- A cross frame in an unmanned aircraft's fuselage. It holds the rear pin of each wing and steadies the engine's pylon, over a parachute box.
- Datum: centre plane, y sideways, z up from the aircraft's base line; millimetres.
- Wing pins: forked, on 6 mm dowels at y = ±185.1, z = 333.6. The fork's slot is 5.56 wide.
- Parachute box: 150 wide, top at z = 300.
- Keel beams: 19 mm square, centred at y = ±108, with their tops at z = 181.5.
- Hull: its inner face leans from about y = ±142 at z = 181 to ±213 at z = 325. The deck is a shallow gable above. Over each wing pin it has a slot 16 wide, from y = ±172 outward, through which the frame may stand.
- Pylon plates: 4.76 thick at y = ±47.4, slotted from below up to z = 351.
- Fastening: the frame is bonded to hull, deck, keel beams and pylon plates.
- Gas bottle: 50 mm in diameter, at y = 116, z = 216. Its collar has M4 screws at y = 94 and 138, z = 248.
- Cables to the tail pass on both sides.
- Loads: 5,050 N inward on one pin when a net catches a wing tip, 490 N vertically, and a share of 4,200 N from the pylon on landing.
- Annual need: 40.

All the large forces act in the frame's own plane, so a flat plate is enough. I cut it by laser from 4.76 mm 6061-T6. The pin holes are drilled, and the bottle's two holes are tapped M4.

The plate is an arch on the keel beams. Its opening is 156 mm wide and ends at z = 302, so it clears the parachute box by 3 mm at the sides and 2 mm on top.

Each wing pin has an ear of 7.5 mm radius with a 6.1 mm hole. Bearing pressure there is 5,050 / (6 × 4.76) = 177 MPa. The push is inward, into the body of the plate and away from the ear's thin rim.

Two 5.06 mm notches from above interlock with the pylon plates down to z = 351, which leaves 49 mm of metal over the arch. A 56 mm hole passes the bottle, and its twin lies on the other side. Rounded windows, 56 × 48 mm, pass the tail's cables.

The model, in FreeCAD:

```python
"""Rear frame."""

import math
import FreeCAD as App
import Part
from FreeCAD import Vector

BOND = 0.1  # glue line
SHELL = 2.5
CHINE_Z = 325
DECK_END = 600
FUSELAGE = [(-900, 128, 220, 228, 206, 96, 8, 0.6),
            (-760, 172, 266, 300, 156, 104, 25, 0.5),
            (-570, 210, 325, 352, 104, 104, 40, 0.3),
            (-400, 216, 325, 382, 104, 104, 40, 0.1),
            (-240, 216, 325, 404, 104, 104, 40, 0),
            (0, 216, 325, 416, 104, 104, 40, 0),
            (300, 216, 325, 415, 104, 104, 40, 0.2),
            (470, 215, 325, 410, 104, 104, 40, 0.8),
            (600, 207, 325, 405, 109, 98, 45, 1),
            (700, 191, 319, 398, 126, 86, 50, 1),
            (800, 164, 307, 381, 154, 70, 50, 1),
            (880, 130, 294, 354, 184, 52, 44, 1),
            (935, 94, 281, 324, 209, 36, 30, 1),
            (965, 60, 270, 298, 227, 24, 18, 1),
            (984, 22, 259, 272, 243, 11, 8, 1)]
WING_ROOT = 232
ANHEDRAL = 0.75
THICK_PLATE = 4.76
REAR_FRAME_X = -428
KEEL = 19.05
KEEL_Z = 172
BAY_HALF = 73
BAY_TOP = 300
BAY_WALL = 2
BOTTLE_AT = (116, 216)
BOTTLE_D = 50
BOTTLE_EARS = (22, 32)
BLOCK = (25.4, 90, 38.1)
DRAG_X = REAR_FRAME_X + THICK_PLATE / 2
DRAG_Z = 8
DRAG_HINGE_Y = -47
DRAG_EAR = 7.5
DRAG_DOWEL = 6
WING = App.Placement(Vector(0, WING_ROOT, CHINE_Z), App.Rotation(Vector(1, 0, 0), -ANHEDRAL))


def slopes_of(rows):
    gaps = [b[0] - a[0] for a, b in zip(rows, rows[1:])]
    rates = [[(v - u) / h for u, v in zip(a[1:], b[1:])] for a, b, h in zip(rows, rows[1:], gaps)]
    inner = [[3 * (g + h) / ((2 * h + g) / p + (h + 2 * g) / q) if p * q > 0 else 0 for p, q in zip(a, b)] for a, b, g, h in zip(rates, rates[1:], gaps, gaps[1:])]
    return gaps, [rates[0], *inner, rates[-1]]


def table(rows, x):
    """The row at x, on curves that pass through the given rows and never overshoot them."""
    gaps, slopes = slopes_of(rows)
    if not rows[0][0] <= x <= rows[-1][0]:
        k = 0 if x < rows[0][0] else -1
        return [v + s * (x - rows[k][0]) for v, s in zip(rows[k][1:], slopes[k])]
    k = max(i for i in range(len(gaps)) if rows[i][0] <= x)
    t, h = (x - rows[k][0]) / gaps[k], gaps[k]
    return [(1 + 2 * t) * (1 - t) ** 2 * a + t * (1 - t) ** 2 * h * p + t * t * (3 - 2 * t) * b + t * t * (t - 1) * h * q
            for a, b, p, q in zip(rows[k][1:], rows[k + 1][1:], slopes[k], slopes[k + 1])]


def steps(first, last, count):
    return [first + (last - first) * k / count for k in range(count + 1)]


def chain(*runs):
    """A closed wire. A run of two points is a line, a longer one a spline; lines close the gaps between runs."""
    runs, edges = [[Vector(*p) for p in run] for run in runs], []
    for run, following in zip(runs, runs[1:] + runs[:1]):
        if len(run) == 2:
            edges.append(Part.LineSegment(*run).toShape())
        elif len(run) > 2:
            curve = Part.BSplineCurve()
            curve.interpolate(Points=run, Parameters=[float(k) for k in range(len(run))])
            edges.append(curve.toShape())
        if (run[-1] - following[0]).Length > 1e-6:
            edges.append(Part.LineSegment(run[-1], following[0]).toShape())
    return Part.Wire(edges)


def backward(runs):
    return [run[::-1] for run in runs[::-1]]


def deck_z(x, y, depth=0.0):
    """The height of the deck, or of a surface that lies so deep under it: a gable with a rounded ridge that swells to a dome at the nose."""
    def height(x, y):
        half, chine, ridge, *_, dome = table(FUSELAGE[2:], x)
        u = abs(y) / half
        gable = 1 - (math.hypot(u, 0.15) - 0.15) / (math.hypot(1, 0.15) - 0.15)
        return chine + (ridge - chine) * ((1 - dome) * gable + dome * (1 - 0.8 * u ** 2 - 0.2 * u ** 4))
    slope_x = height(x + 0.5, y) - height(x - 0.5, y)
    slope_y = height(x, y + 0.5) - height(x, y - 0.5)
    return height(x, y) - depth * math.sqrt(1 + slope_x ** 2 + slope_y ** 2)


def deck_curve(x, depth, reach=1.04):
    half = table(FUSELAGE[2:], x)[0] * reach
    return [(y, deck_z(x, y, depth)) for y in steps(-half, half, 24)]


def bilge(half, chine, belly, flat, radius):
    """Half a section from the belly round the bilge to the chine, as (y, z, outward y, outward z)."""
    slope = math.atan2(chine - belly, half - flat)
    start = flat - radius * math.tan(slope / 2)
    turn = [(start + radius * math.sin(a), belly + radius * (1 - math.cos(a)), math.sin(a), -math.cos(a)) for a in steps(0, slope, 6)]
    return turn + [(half, chine, math.sin(slope), -math.cos(slope))]


def hull_half(x, out):
    """Half the hull's section, so far outside its inner face. Toward the nose the rim thins to an edge on the chine."""
    def inner(x):
        half, chine, _, belly, flat, radius, _ = table(FUSELAGE[2:], x)
        return bilge(half + 0.4 - 3.2 * min(max((DECK_END - x) / 170, 0), 1), chine, belly, flat, radius)
    grown = []
    for (y, z, ny, nz), ahead, behind in zip(inner(x), inner(x + 0.5), inner(x - 0.5)):
        far = out * math.hypot(1, ny * (ahead[0] - behind[0]) + nz * (ahead[1] - behind[1]))
        grown.append((y + ny * far, z + nz * far))
    return grown


def hull_runs(x, out, top):
    """The hull's section as runs from the left rim to the right one, with its sides carried on to the height top."""
    *turn, (y, z) = hull_half(x, out)
    rim = (turn[-1][0] + (y - turn[-1][0]) * (top - turn[-1][1]) / (z - turn[-1][1]), top)
    left = [[rim, turn[-1]], turn[::-1]]
    return left + backward([[(-y, z) for y, z in run] for run in left])


def rounded(x0, x1, y0, y1, r):
    """A cutter through the plate: a rectangle with round corners."""
    box = Part.makeBox(x1 - x0, y1 - y0, THICK_PLATE + 2, Vector(x0, y0, -1))
    return box.makeFillet(r, [e for e in box.Edges if e.BoundBox.ZLength > THICK_PLATE])


PYLON_SLOTS_Y = [way * (BLOCK[1] + THICK_PLATE) / 2 for way in (1, -1)]


def frame_outline(x, gap):
    """The inside of the fuselage at x, less the glue line, with y across and z up to the deck."""
    outline = Part.Face(chain(*hull_runs(x, -gap, 430)))
    roof = deck_curve(x, SHELL + BOND)
    return outline.common(Part.Face(chain(roof, [(roof[-1][0], 0)], [(roof[0][0], 0)]))).Faces[0]


DRAG_HINGE = WING.multVec(Vector(DRAG_X, DRAG_HINGE_Y, DRAG_Z))
DRAG_EARS = [(way * DRAG_HINGE.y, DRAG_HINGE.z) for way in (1, -1)]
BOTTLE_SCREWS = [(BOTTLE_AT[0] + way * BOTTLE_EARS[0], BOTTLE_AT[1] + BOTTLE_EARS[1]) for way in (1, -1)]
HALVING_Z, HALVING = 351, THICK_PLATE + 0.3  # rear frame and pylon plates are notched into each other


def make_rear_frame():
    """An arch over the parachute bay that stands on the keel beams. Its ears take the wings' drag and twist.
    It is drawn lying flat: the aircraft's y runs along X, its z along Y, and the plate's thickness along Z."""
    (ear_y, _), side = DRAG_EARS[0], BAY_HALF + BAY_WALL + 3
    plate = frame_outline(REAR_FRAME_X, BOND).extrude(Vector(0, 0, THICK_PLATE))
    cuts = [rounded(-250, 250, 50, KEEL_Z + KEEL / 2 + BOND, 1), rounded(-side, side, 100, BAY_TOP + 2, 5)]
    for way in (1, -1):
        cuts.append(rounded(*sorted((way * (ear_y + DRAG_EAR - 1), way * 250)), CHINE_Z - 2, 400, 2))
        cuts.append(rounded(*sorted((way * 94, way * 150)), 258, 306, 14))
    for y in PYLON_SLOTS_Y:
        cuts.append(Part.makeBox(HALVING, 80, THICK_PLATE + 2, Vector(y - HALVING / 2, HALVING_Z, -1)))
    for cutter in cuts:
        plate = plate.cut(cutter)

    for y, z in DRAG_EARS:
        # the ear's seam points down, into the plate
        ear = Part.makeCylinder(DRAG_EAR, THICK_PLATE, Vector(y, z, 0))
        ear.rotate(Vector(y, z, 0), Vector(0, 0, 1), -90)
        plate = plate.fuse(ear)
    plate = plate.removeSplitter()

    for spots, d in ((DRAG_EARS, DRAG_DOWEL + 0.1), (BOTTLE_SCREWS, 4), ([(way * BOTTLE_AT[0], BOTTLE_AT[1]) for way in (1, -1)], BOTTLE_D + 6)):
        for y, z in spots:
            plate = plate.cut(Part.makeCylinder(d / 2, THICK_PLATE + 2, Vector(y, z, -1)))
    return plate.removeSplitter()


result = make_rear_frame()
Part.show(result)
```
